Please design the hinge pin for the wide joints of a robot hand: 4,400 a year, eleven per hand.

It stays fast in an outer link with reamed 2.0 mm holes. The link's outer faces are 17.5 mm apart, mostly at the bottom of 3.6 mm round seats, and the thinnest wall is 0.8 mm. Between the walls, an inner link turns on the pin in greased bronze bushes of 2.0 mm bore; at two of the eleven places it stands still and has plain 2.0 mm holes.

The far end takes a round nut, M1.2 × 0.25, whose 0.3 mm spigot, 1.9 mm across, enters the hole. The thread may reach 0.8 mm into the nut's head.

The worst joint loads the pin with 456 N at its middle, through a bush 2.0 mm long, shared by a wall on each side. These two walls are ribs inside the outer link, 1.65 mm thick and 3.2 mm apart, with the same 2.0 mm holes. Finger joints turn about 90° a million times. Users take the pins out with hand tools, indoors.

The pin must outlast soft bushes and not rust in a user's hands, so I take 420 stainless, hardened and ground. Heading makes the 3.5 mm head from wire without turning away a thicker bar. The head is 1.1 mm high, fits the 3.6 mm seat, and has a 0.5 mm driver slot.

Under it, a land of 2.02 mm, 0.8 mm long, presses into the first wall and keeps the pin from turning. The rest is 1.97 mm, which gives 0.03 mm of play in the bushes and slides through the far wall. At 456 N the shear is 228 / 3.05 mm² = 75 MPa. Bending asks more: from the middle of a rib to the middle of its half of the bush is 1.6 + 0.83 - 0.5 = 1.93 mm, so the stress is 228 × 1.93 / 0.75 mm³ = 590 MPa. That is under half of the 1,300 MPa that 420 bears before it yields, when hardened to about 50 HRC.

The grip is 17.6 mm, 0.1 mm more than the link, so the nut never squeezes it. The shank ends in a shoulder 0.3 mm earlier for the nut's spigot. A 1.04 mm neck follows, then 0.8 mm of rolled thread.

The part in FreeCAD (millimetres):

```python
"""Long pin."""

import FreeCAD as App
import Part
from FreeCAD import Vector

PIN_D, PIN_PLAY = 2.0, 0.03
PIN_LAND, PIN_LEAD_IN = 0.8, 0.2  # the land under the head is a press fit
PIN_THREAD = 1.2
PIN_NECK_D = 1.04
PIN_THREAD_L = 0.8
NUT_SPIGOT_L = 0.3
PIN_HEAD_D = 3.5
PIN_HEAD_H = 1.1
PIN_SLOT_W, PIN_SLOT_DEPTH = 0.5, 0.35
GRIP_LONG = 17.6
PRESS = 0.02


def turn(*points):
    """Revolves a half section (r, z) about the z axis."""
    corners = [Vector(r, 0, z) for r, z in points]
    section = Part.Face(Part.makePolygon(corners + corners[:1]))
    return section.revolve(Vector(0, 0, 0), Vector(0, 0, 1), 360)


def pin_head():
    """The half section (r, z) of a pin's head, from its top; z = 0 is the face under it."""
    head = PIN_HEAD_D / 2
    return [(0, PIN_HEAD_H), (head - 0.3, PIN_HEAD_H), (head, PIN_HEAD_H - 0.3), (head, 0)]


def driver_slot(top):
    return Part.makeBox(2 * PIN_HEAD_D, PIN_SLOT_W, PIN_SLOT_DEPTH + 1,
                        Vector(-PIN_HEAD_D, -PIN_SLOT_W / 2, top - PIN_SLOT_DEPTH))


grip, d, land_l = GRIP_LONG, PIN_D, PIN_LAND
shank, land, neck, end = (d - PIN_PLAY) / 2, (d + PRESS) / 2, PIN_NECK_D / 2, -grip - PIN_THREAD_L
head = pin_head()
shoulder = NUT_SPIGOT_L - grip
foot = [(neck, shoulder), (neck, -grip), (PIN_THREAD / 2, -grip), (PIN_THREAD / 2, end), (0, end)]
pin = turn(*head, (land, 0), (land, -land_l), (shank, -land_l), (shank, shoulder + PIN_LEAD_IN), (shank - PIN_LEAD_IN, shoulder), *foot)
pin = pin.cut(driver_slot(PIN_HEAD_H))

result = pin
Part.show(result)
```
